- Catch wheel of a safety brake on a motor shaft. When power fails, a pin rises beside the shaft and must stop the wheel, which then slips on the shaft until it stands.
- Shaft: 30 mm.
- Friction washers, 42 mm outside, press on both faces with 400 N; slip torque up to 2.9 N m.
- Axial room: 4 mm between locking rings, of which the washers take 0.5 each and the disc spring 1.
- Pin: 8 mm, hardened, its centre 30 mm from the shaft's axis. It rises 2.5 mm from 0.5 mm below the wheel.
- A 101:1 gear follows; the joint runs at up to 180°/s and may turn 0.7° at most before the pin catches.
- Free radius round the wheel: 38 mm, but only 30.8 mm at the pin, where the 2.4 mm rod that holds the pin down passes through the wheel's plane.
- Needed: 4,500 a year.

0.7° at the joint is 71° at the motor. Six arms, 60° apart, catch within 0.6° once the pin is at the wheel, and still leave 25 mm between tips for the 8 mm pin. For a joint that stands when power fails, that keeps the limit. At 180°/s it does not: the solenoid holds the pin down with 2 N, so the pin's spring must be weaker, and pin and rod, 5 g together, take at least 1.6 ms over the first 0.5 mm. The joint turns 0.3° meanwhile, about 0.9° in all. More arms would leave the pin too little time to get in between them. To keep 0.7° at full speed, the pin would have to be driven up with some 15 N, which calls for a far larger solenoid. Whether the limit is meant for a moving joint must be settled before the series is cut.

The arms reach 30 mm, the radius of the pin's centre, and pass the rod with 0.8 mm to spare, less 0.15 mm of play in the bore. They must not be made longer. The pin therefore touches the straight flank at 29.3 mm and not the rounded tip, and pushes squarely.

At 2.9 N m the pin presses with about 100 N. An arm 5 mm wide and 2 mm thick then sees 100 × 7.3 / (2 × 5² / 6) = 88 MPa at its root, which has a 1.5 mm fillet. For the slipping wheel that is ample. The blow before it is harder: at 180°/s of the joint the wheel turns at 3,030 rpm and carries about 0.35 J, while an arm yields at about 1,600 N (1,400 MPa), after giving some 0.1 mm, and so springs back from less than 0.1 J. A stop from full speed can therefore bend an arm. Repeated stops from full speed must show, before the series is cut, that no arm cracks and that the wheel still catches. The repeated blows on the flank also call for hardness.

So I cut it by laser from hardened spring steel strip, which needs no later heat treatment and stays flat for the washers. Tumbling takes off the burr. The hub is 44 mm across, wider than the washers, and the 30.3 mm bore turns freely on the shaft.

CAD program (build123d, mm):

```python
"""Large brake star. The arms reach the middle of the brake pin, which so meets their flanks squarely."""

from math import cos, dist, radians, sin
from build123d import *

SWELL = 0.4  # a housing's barrel stands proud of its port
REBATE = 1.2
BOARD = 1.6
PILLARS = {"Short pillar": 6, "Middle pillar": 12, "Long pillar": 15, "Tall pillar": 16}
READER = 4
READER_EAR = 2
ENCODER_GAP = 0.5
DISC_HUB = 4
RING_HUB = 4.5
TUBE_FLANGE = 0.8
PLUNGER_OFFSET = 2


def polar(r, angle):
    return r * cos(radians(angle)), r * sin(radians(angle))


class Module:
    """A joint module of one size. z runs from the output face toward the lid; the side port faces +x."""

    def __init__(self, **sizes):
        vars(self).update(sizes)
        self.r = self.d / 2
        self.inner_r = self.r + SWELL - self.wall
        self.rebate_end = self.mouth + 2.5
        self.slide_bore, self.slide_width = self.d - 2 * REBATE + 0.2, self.rebate_end - REBATE - 0.3
        self.stack_z = self.seat + 1 + self.winding
        self.stack_top = self.stack_z + self.stack
        self.winding_top = self.stack_top + self.winding
        self.rear_wall = self.winding_top + 1.5
        self.rear_lip = self.rear_wall + self.bearing_width
        self.front_bearing = self.seat - 2 - self.bearing_width
        self.front_lip = self.front_bearing - self.wave
        self.clutch_floor = self.rear_lip + 2.5
        self.lower_clip = self.clutch_floor + 0.5
        self.deck = self.lower_clip + self.clip
        self.star_z = self.deck + 0.5
        self.spring_z = self.star_z + self.star + 0.5
        self.upper_clip = self.spring_z + self.spring_room
        self.plate_top = self.deck + self.plate
        self.disc_z = self.plate_top + READER_EAR - ENCODER_GAP - DISC_HUB
        self.ring_z = self.plate_top + READER_EAR + READER
        self.turret_top = self.ring_z - TUBE_FLANGE
        self.board_z = self.plate_top + PILLARS["Middle pillar"]
        self.board_top = self.board_z + BOARD
        self.tube_z, self.tube_top = 1 - self.pilot, self.ring_z + RING_HUB
        self.fixing_r = self.motor_d / 2 + self.wall - 3
        self.brake_at, self.solenoid_at = (polar(self.brake_r + more, self.brake_angle) for more in (0, PLUNGER_OFFSET))
        self.edge_bush = (self.board_flat - 0.35 * self.board_hole, 0)
        self.groove_bore = self.race_d + 0.3
        self.recess = self.spline_z - 0.8 * self.cord
        self.port_face = Plane((self.port, 0, self.out), x_dir=(0, 0, 1), z_dir=(1, 0, 0))


LARGE = Module(
    name="Large", d=116, out=65.35, port=70.5, blend=8,
    rim_height=38, rim_slope=21, crown_height=63, crown_slope=8, crown_edge=12,  # lid, above the port's axis
    pillar_r=45.5, pillar_angles={45: "Tall pillar", 135: "Short pillar", 225: "Short pillar", 315: "Tall pillar"},
    screw=4, coupling_r=51, coupling_angles=(30, 60, 90, 120, 150, 210, 240, 270, 300, 330), flange=4, mouth=9,
    wall=3.5, port_wall=11, rib=10, pilot_d=88, pilot=6, washer_d=9, twist=11, sink_d=7.5, band_bore=114.4,
    size=25, gear_d=110, race_d=88, spline_d=85, teeth_d=63, cam_bore=28, gear_screws=12, gear_r=51, output_r=38.5,
    spline_z=4.5, race_z=14.5, brim_z=35, adapter_z=38, seat=43, cord=1.5, flange_ring=66, adapter_ring=89,
    motor_d=85, gap_d=63, rotor_bore=51, stack=18, winding=5, winding_d=81,
    shaft_d=30, shaft_bore=21.5, bearing_d=42, bearing_width=7, wave=1.5, nose_d=25, seal_d=32, seal_width=4,
    clip=1.5, groove_d=28.6, star=2, friction_d=42, spring=0.7, spring_room=1,
    brake_r=30, brake_angle=150, pin_d=8, bush_d=12, bush=10, plate=9, skirt_bore=76, disc_d=46,
    tube_d=20, tube_bore=17, tube_bearing_d=27, board_r=50, board_flat=38, board_hole=10, brake_notch=165,
    coupling_screw=12, gear_screw=35, output_screw=25, rated=115, peak=150)
j = LARGE

root = j.friction_d / 2 + 1
with BuildPart() as star:
    with BuildSketch() as shape:
        with PolarLocations(0, 3, start_angle=30, angular_range=180):
            RectangleRounded(2 * j.brake_r, 5, 0.5)
        Circle(root)
        fillet([v for v in shape.vertices() if abs(dist((v.X, v.Y), (0, 0)) - root) < 0.01 and abs(v.Y) > 0.01], 1.5)
        Circle(j.shaft_d / 2 + 0.15, mode=Mode.SUBTRACT)
    extrude(amount=j.star)

result = star.part
```
